This panel closes the front of a driverless carrier below the deck, between the bumper and a trim band. Heights are from the floor, widths from the vehicle's middle, depths from the front face.

- Space: 800 mm wide; the bumper's top is at 86 mm and the band's lower edge at 759 mm. The side covers begin 66.5 mm back.
- Corner posts stand 8.25 mm back, between 354 and 392 mm out.
- A laser scanner, 155 mm wide with its top at 272 mm, stands out through the panel and stays on the vehicle when the panel comes off forwards.
- Two M30 ultrasonic sensors sit in the panel, 206 mm out and 254 mm high.
- M6 threads lie directly behind it at 347 mm out, 705 high, and 290 out, 152 high, on both sides. They may be 1 mm off.
- One fitter lifts it off, so 12 kg at most.
- 25 a year.

DC01 sheet, 1.9 mm thick, laser cut and folded, weighs about 9 kg at this size and needs no tooling.

The face runs from 88 to 758 mm high. Returns of 65 mm wrap round the corners and stop 1.5 mm short of the side covers; they stiffen the upright edges and hide the posts. An 18 mm lip stiffens the top edge. In front of the posts it is cut back to 7.25 mm, which leaves 1 mm to their faces.

The scanner gets a notch that is open at the bottom, 159 mm wide and up to 274 mm high: 2 mm clear all round. As the notch is open, the panel needs no threading over the scanner.

The four screw holes are 8.5 mm, which takes up the threads' error; wide screw heads cover them. The two sensor holes are 30.5 mm.

The part in build123d (millimetres):

```python
"""Front cover. Here y runs up from the floor and z back from the front face; the constants with a Z are heights."""

from build123d import *

T_COVER = 1.9
T_LUG = 6.35
TUBE = 38.1
WIDTH = 800
HALF = WIDTH / 2
COVER_Z0 = 88
COVER_Z1 = 758
WRAP = 65
COVER_LIP = 18
FRONT_SCREWS = [(347, 705), (290, 152)]  # out from the middle on each side, height
SONAR_X, SONAR_Z = 206, 254
SCANNER_W = 155
SCANNER_Z1 = 272
INSET = T_COVER + T_LUG
UP = (0, 0, 1)
DOWN = (0, 0, -1)
SIDES = (-1, 1)


def facing(point, way, across=None):
    """A place whose z axis points that way."""
    return Plane(point, x_dir=across, z_dir=way).location


def outline(points, plane=Plane.XY):
    with BuildSketch(plane) as sketch:
        with BuildLine():
            Polyline(*points, close=True)
        make_face()
    return sketch.sketch


def bent(points, t, plane, r=None):
    """Section of a folded strip. The points are the corners of one face; the metal lies to their left."""
    r, near = r or t, [Vector(*p) for p in points]
    ways = [(b - a).normalized() for a, b in zip(near, near[1:])]
    left = [Vector(-w.Y, w.X) for w in ways]
    mitres = [left[0], *[(a + b) / (1 + a.dot(b)) for a, b in zip(left, left[1:])], left[-1]]
    far = [p + m * t for p, m in zip(near, mitres)]
    with BuildSketch(plane) as sketch:
        with BuildLine():
            Polyline(*near, *far[::-1], close=True)
        make_face()
        for k in range(1, len(near) - 1):
            outer, inner = (near[k], far[k]) if ways[k - 1].cross(ways[k]).Z > 0 else (far[k], near[k])
            fillet(sketch.vertices().sort_by_distance(inner)[0], r)
            fillet(sketch.vertices().sort_by_distance(outer)[0], r + t)
    return sketch.sketch


def flange(a, b, depth, t, wings=(0, 0), r=None):
    """Folds a flange up from the edge a to b of a sheet that lies left of it. Wings carry the leg on past the bend, to close a corner."""
    r, a, b = r or t, Vector(*a), Vector(*b)
    along = (b - a).normalized()
    out = along.cross(Vector(UP))
    extrude(bent([(-1, 0), (r + t, 0), (r + t, depth)], t, Plane(a, x_dir=out, z_dir=-along), r), (b - a).length, dir=along)
    if any(wings):
        leg = [(r, r + t), (r + t, r + t), (r + t, depth), (r, depth)]
        extrude(outline(leg, Plane(a - along * wings[0], x_dir=out, z_dir=-along)), (b - a).length + sum(wings), dir=along)


def slab(length, width, z0, z1, at=((0, 0),), r=0, mode=Mode.ADD):
    with BuildSketch(Plane.XY.offset(z0)) as sketch:
        with Locations(*at):
            RectangleRounded(length, width, r) if r else Rectangle(length, width)
    extrude(sketch.sketch, z1 - z0, mode=mode)


def drill(points, way, d, depth, blind=False):
    """Holes that open that way; a blind one ends in the drill's point."""
    tip = [(0, -depth - 0.3 * d * blind)]
    cutter = outline([(0, 0), (d / 2, 0), (d / 2, -depth), *tip], Plane.XZ)
    with Locations(*[facing(p, way) for p in points]):
        add(Solid.revolve(cutter.face(), 360, Axis.Z), mode=Mode.SUBTRACT)


LIP_AT_POST = INSET - 1


def end_cover(top):
    """The face with its two returns round the corners; the origin is on the floor, under the face."""
    x = HALF - 2 * T_COVER
    extrude(outline([(-x, COVER_Z0), (x, COVER_Z0), (x, top), (-x, top)]), T_COVER, dir=UP)
    flange((x, COVER_Z0), (x, top), WRAP, T_COVER, wings=(0, COVER_Z1 - top))
    flange((-x, top), (-x, COVER_Z0), WRAP, T_COVER, wings=(COVER_Z1 - top, 0))


x, top = HALF - 2 * T_COVER, COVER_Z1 - 2 * T_COVER
with BuildPart() as cover:
    end_cover(top)
    flange((x, top), (-x, top), COVER_LIP, T_COVER)
    slab(2 * (TUBE + INSET + 2), 10, LIP_AT_POST, COVER_LIP, [(s * (HALF - T_COVER - TUBE - INSET - 2.5), COVER_Z1) for s in SIDES], mode=Mode.SUBTRACT)
    slab(SCANNER_W + 4, 2 * (SCANNER_Z1 + 2 - COVER_Z0), 0, T_COVER, [(0, COVER_Z0)], r=3, mode=Mode.SUBTRACT)
    drill([(s * x, z, 0) for s in SIDES for x, z in FRONT_SCREWS], DOWN, 8.5, T_COVER)
    drill([(s * SONAR_X, SONAR_Z, 0) for s in SIDES], DOWN, 30.5, T_COVER)

result = cover.part
```
